Body of a prosthetic ankle's drive, 500 a year. Zero is where trunnion and screw axes cross; heights run up the screw.

- Trunnion pins: 8.02 mm shanks, 9 long, shoulders 33.8 apart.
- Two 10 × 26 × 8 bearings, standing on 6.3, clamped from above by a ring with four M2.5 screws on a 31 circle. Screw collar 13 in diameter.
- Motor: parallel, 35.64 ahead, hanging from a face at 18; pilot 12, three M3 threads on a 22 circle, one ahead and one to either side. The belt needs 0.6 of slack and 0.4 of take-up.
- Belt cap: one M2.5 screw, 23 ahead.
- Below: a bellows seat, 27 in diameter, from -7 to -11. The 22 mm nut rises to -9.5 against a rubber ring.

The screw pulls down with 3.6 kN each step. Side plates are 36 apart; from 17 up they are 42 apart as far as 23 ahead. Round each trunnion, the flange of a plain bush, 26 in diameter, stands 1 proud of the plate's inner face. Keep it light.

One block of aluminium 7075 keeps bearings, trunnions and motor in line, milled from below and above, with both trunnion seats reamed in one go.

The body is 33.8 mm wide between the pin shoulders, so it clears the side plates by 1.1 mm, but the bush flanges, 34 apart, by only 0.1 mm a side. That is all the side play the drive has, so the width is to be held to 0/-0.1 mm; a general tolerance of ±0.3 could jam it. The 26 mm bearing bore is 15.7 deep for 16 mm of bearings; they stand 0.3 proud, so that the ring clamps them and not the deck. A relief of 21 mm keeps the seat off the inner ring. What remains bears 3.6 kN on 185 mm², 19 MPa.

The motor hangs from a deck 4 mm thick, which narrows from a radius of 20.5 to 15.2. Pilot and three screw holes are slots with 1 mm of travel, for slack and tension. The heads sink 1.8 mm into the deck.

At the foot, the 27 mm spigot carries the bellows and is bored to 23.5, so the nut can enter and meet its rubber ring. The passage of 14 clears the collar.

CAD program (FreeCAD, mm):

```python
"""Drive housing. Holds the thrust bearings and, on a deck with slots that tension the belt, the motor."""

import math
import FreeCAD as App
import Part
from FreeCAD import Vector


def sin(angle):
    return math.sin(math.radians(angle))


def cos(angle):
    return math.cos(math.radians(angle))


def polar(radius, angle, centre=(0, 0)):
    return centre[0] + radius * cos(angle), centre[1] + radius * sin(angle)


PITCH = {2.5: 0.45, 3: 0.5, 4: 0.7, 5: 0.8, 6: 1}
CLEARANCE = {2.5: 2.9, 3: 3.4, 4: 4.5, 5: 5.5, 6: 6.6}
TRUNNION_SEAT_D = 8
TRUNNION_ROOT = 0.6
BELT_CENTRES = 35.64
THRUST_D = 26
THRUST_SEAT = 6.3
DECK_TOP, DECK_THICK, DECK_REAR_RADIUS, DECK_FRONT_RADIUS = 22, 4, 20.5, 15.2  # the bearings stand proud of the deck by more than their tolerance, so that the retainer clamps them
MOTOR_FACE = DECK_TOP - DECK_THICK
HOUSING_HALF, HOUSING_CORNER, HOUSING_WAIST, HOUSING_FOOT, SPIGOT_END = 16.9, 9, 4, -7, -11
SPIGOT_D, SPIGOT_BORE, SCREW_PASSAGE, THRUST_RELIEF_D, THRUST_RELIEF = 27, 23.5, 14, 21, 0.6
MOTOR_PILOT = 12
MOTOR_PCD = 22
HEAD_SINK = 1.8
BELT_SLACKEN, BELT_TAKE_UP = 0.6, 0.4  # the motor's travel in its slots
MOTOR_SCREWS = [polar(MOTOR_PCD / 2, angle, (0, BELT_CENTRES)) for angle in (0, 90, 180)]
RETAINER_SCREWS = [polar(15.5, angle) for angle in (45, 135, 225, 315)]
CAP_POST = 23
DOWNWARD = Vector(0, 0, -1)


def drilled(d, depth, place, way=DOWNWARD):
    return Part.makeCylinder(d / 2, depth, place, way)


def tapped(d, depth, place, through=False):
    holes = [drilled(d, depth, place)]
    if not through:
        holes.append(drilled(d - PITCH[d], depth + 2 * PITCH[d], place))
    return holes


def lead_in(d, size, place, way=DOWNWARD):
    return Part.makeCone(d / 2 + size, d / 2, size, place, way)


def tangents(a, radius_a, b, radius_b):
    """Where the two outer tangents touch two circles: on a and b to the right of the way from a to b, then on b and a to the left."""
    way = math.degrees(math.atan2(b[1] - a[1], b[0] - a[0]))
    spread = math.degrees(math.acos((radius_a - radius_b) / math.dist(a, b)))
    return [polar(radius_a, way - spread, a), polar(radius_b, way - spread, b), polar(radius_b, way + spread, b), polar(radius_a, way + spread, a)]


def teardrop(a, radius_a, b, radius_b, z):
    way = math.degrees(math.atan2(b[1] - a[1], b[0] - a[0]))
    points = tangents(a, radius_a, b, radius_b) + [polar(radius_b, way, b), polar(-radius_a, way, a)]
    p, q, r, s, tip, tail = [Vector(x, y, z) for x, y in points]
    outline = [
        Part.LineSegment(p, q),
        Part.Arc(q, tip, r),
        Part.LineSegment(r, s),
        Part.Arc(s, tail, p),
    ]
    return Part.Face(Part.Wire([curve.toShape() for curve in outline]))


deck = teardrop((0, 0), DECK_REAR_RADIUS, (0, BELT_CENTRES), DECK_FRONT_RADIUS, MOTOR_FACE).extrude(Vector(0, 0, DECK_THICK))

housing = Part.makeBox(2 * HOUSING_HALF, 2 * HOUSING_HALF, MOTOR_FACE - HOUSING_WAIST, Vector(-HOUSING_HALF, -HOUSING_HALF, HOUSING_WAIST))
housing = housing.makeFillet(HOUSING_CORNER, [e for e in housing.Edges if e.BoundBox.ZLength > 1])

foot_height = HOUSING_WAIST - HOUSING_FOOT
foot = Part.makeCylinder(HOUSING_HALF + 2, foot_height, Vector(0, 0, HOUSING_FOOT))
foot = foot.common(Part.makeBox(2 * HOUSING_HALF, SPIGOT_D + 1, foot_height, Vector(-HOUSING_HALF, -(SPIGOT_D + 1) / 2, HOUSING_FOOT)))

spigot = Part.makeCylinder(SPIGOT_D / 2, HOUSING_FOOT - SPIGOT_END, Vector(0, 0, SPIGOT_END))

part = deck.fuse(housing).fuse(foot).fuse(spigot).removeSplitter()

top = Vector(0, 0, DECK_TOP)
cuts = [
    drilled(SPIGOT_BORE, HOUSING_FOOT - SPIGOT_END, Vector(0, 0, HOUSING_FOOT)),
    drilled(THRUST_D, DECK_TOP - THRUST_SEAT, top),
    drilled(THRUST_RELIEF_D, DECK_TOP - THRUST_SEAT + THRUST_RELIEF, top),
    drilled(SCREW_PASSAGE, DECK_TOP - SPIGOT_END, top),
    lead_in(THRUST_D, 0.3, top),
]
for side in (1, -1):
    place, inward = Vector(side * HOUSING_HALF, 0, 0), Vector(-side, 0, 0)
    cuts.append(drilled(TRUNNION_SEAT_D, HOUSING_HALF, place, inward))
    cuts.append(lead_in(TRUNNION_SEAT_D, TRUNNION_ROOT, place, inward))
for places, width, depth in (([(0, BELT_CENTRES)], MOTOR_PILOT + 0.1, DECK_THICK), (MOTOR_SCREWS, CLEARANCE[3], DECK_THICK), (MOTOR_SCREWS, 6.1, HEAD_SINK)):
    for x, y in places:
        slot = teardrop((x, y - BELT_SLACKEN), width / 2, (x, y + BELT_TAKE_UP), width / 2, DECK_TOP)
        cuts.append(slot.extrude(Vector(0, 0, -depth)))
for x, y in RETAINER_SCREWS:
    cuts += tapped(2.5, 7, Vector(x, y, DECK_TOP))
cuts += tapped(2.5, DECK_THICK, Vector(0, CAP_POST, DECK_TOP), through=True)

for tool in cuts:
    part = part.cut(tool)

result = part.removeSplitter()
Part.show(result)
```
